A reading lamp's shade must throw light downward, hide the bulb from eyes at its own level, and look crisp, square-edged and mirror bright. The datum is the bulb's level axis where it passes the shade's back. The shade is carried there by a collar 43 mm across, with a spigot 40.5 mm in diameter and 1.2 mm long, and rolls with it about the axis. The bulb is 35 mm across and its tip is 73 mm in front of the datum. To change it by hand, it is moved 30.5 mm forward, sinking 3.5 mm on the way, and then drops out. Someone may press down on the front edge with 30 N. The bulb gives off 40 W, the room is dry, and production is 4,000 a year.

Removing the bulb shapes the front. Its tip moves out to 103.5 mm, so the nose slopes from 83 mm at the top to 124 mm at the mouth and clears the tip by about 2.5 mm along the axis, and the bulb's rounded end by about 1.3 mm at the nearest point. The sides flare from 32 to 95 mm to spread the light, and the open bottom lets heat and bulb out. The top is 27 mm above the axis and the mouth 24 mm below. The glass reaches only 17.5 mm down, so it is hidden from the side.

Flat faces with tight edges suit folded sheet: 1.2 mm C260 brass, laser cut, with four bends of 1 mm inside radius. The sides close on the edges of back and nose, and the seams are soldered and dressed before chrome plating.

A 40.7 mm hole in the back takes the collar's spigot for soldering. With 30 N at the front edge, the joint sees 3.7 N m, or about 2.4 MPa of shear on the spigot, which tin-silver solder stands for a short push.

The part in FreeCAD (millimetres):

```python
"""Shade, drawn upside down: z runs down from the top's outside, and x forward from the back's. The brief's datum is at (0, 0, 27)."""

from math import atan2, degrees, hypot, radians, sin, tan
import FreeCAD as App
import Part
from FreeCAD import Vector

SEAM = 0.15  # gap at the nose's edges; the seams are soldered and dressed before plating, and the filler is left out
SPIGOT_D = 40.5
SOLDER_PLAY = 0.2
SHADE_H, TOP_L, TOP_W, MOUTH_L, MOUTH_W = 51, 83, 32, 124, 95
SHADE_AXIS = 27  # bulb's axis below the top
SHADE_T, SHADE_R = 1.2, 1  # sheet thickness and inside bend radius


def cross_hole(d, z, start, end):
    """A radial hole toward +x."""
    return Part.makeCylinder(d / 2, end - start, Vector(start, 0, z), Vector(1, 0, 0))


def placed(x, y, z, axis=Vector(0, 0, 1), angle=0):
    return App.Placement(Vector(x, y, z), App.Rotation(axis, angle))


def folded(base, flaps, t, r):
    def bent(angle):
        return placed(0, 0, t + r, Vector(1, 0, 0), angle) * placed(0, 0, -t - r)

    sheet = base.extrude(Vector(0, 0, t))
    for place, width, angle, outline in flaps:
        sections = []
        for share in (0, 0.25, 0.5, 0.75, 1):
            right, left = [x + share * (corner[0] - x) for x, corner in ((width / 2, outline[0]), (-width / 2, outline[-1]))]
            section = Part.makePolygon(
                [Vector(left, 0, 0), Vector(right, 0, 0), Vector(right, 0, t), Vector(left, 0, t), Vector(left, 0, 0)]
            )
            section.Placement = place * bent(share * angle)
            sections.append(section)
        bend = Part.makeLoft(sections, True, False, False, 8)
        corners = [Vector(x, y, 0) for x, y in outline]
        flap = Part.Face(Part.makePolygon(corners + corners[:1])).extrude(Vector(0, 0, t))
        flap.Placement = place * bent(angle)
        sheet = sheet.fuse(bend).fuse(flap).removeSplitter()
    return sheet


def mirrored(*half):
    """An outline from its right half."""
    return [*half, *[(-x, y) for x, y in reversed(half)]]


def shade_sheet():
    """The top, with x from the back toward the nose. The sides close on the edges of back and nose, and are soldered to them."""
    flare, beak = (MOUTH_W - TOP_W) / 2, MOUTH_L - TOP_L
    side_angle, nose_angle = degrees(atan2(SHADE_H, flare)), degrees(atan2(SHADE_H, beak))
    side_slope, nose_slope = hypot(SHADE_H, flare), hypot(SHADE_H, beak)
    back, side, nose = [(SHADE_T + SHADE_R) * tan(radians(a / 2)) for a in (90, side_angle, nose_angle)]
    length, width = TOP_L - back - nose, TOP_W - 2 * side
    middle, ear = back + length / 2, 2 * SHADE_T
    inside = MOUTH_W / 2 - SHADE_T / sin(radians(side_angle))
    base = Part.makePlane(length, width, Vector(back, -width / 2, 0))

    def end(slope, setback, mouth):
        return mirrored((width / 2, 0), (mouth - flare * (1 - (setback + ear) / slope), ear), (mouth, slope - setback))

    left = [(TOP_L - middle, 0), (TOP_L + beak * (side + ear) / side_slope - middle, ear),
            (MOUTH_L - middle, side_slope - side), (-middle, side_slope - side), (-middle, 0)]
    right = [(-x, y) for x, y in reversed(left)]
    flaps = [(placed(back, 0, 0, angle=90), width, 90, end(SHADE_H, back, inside)),
             (placed(TOP_L - nose, 0, 0, angle=-90), width, nose_angle, end(nose_slope, nose, inside - SEAM)),
             (placed(middle, width / 2, 0), length, side_angle, left),
             (placed(middle, -width / 2, 0, angle=180), length, side_angle, right)]
    return base, flaps, SHADE_T, SHADE_R


result = folded(*shade_sheet()).cut(cross_hole(SPIGOT_D + SOLDER_PLAY, SHADE_AXIS, 0, SHADE_T))
Part.show(result)
```
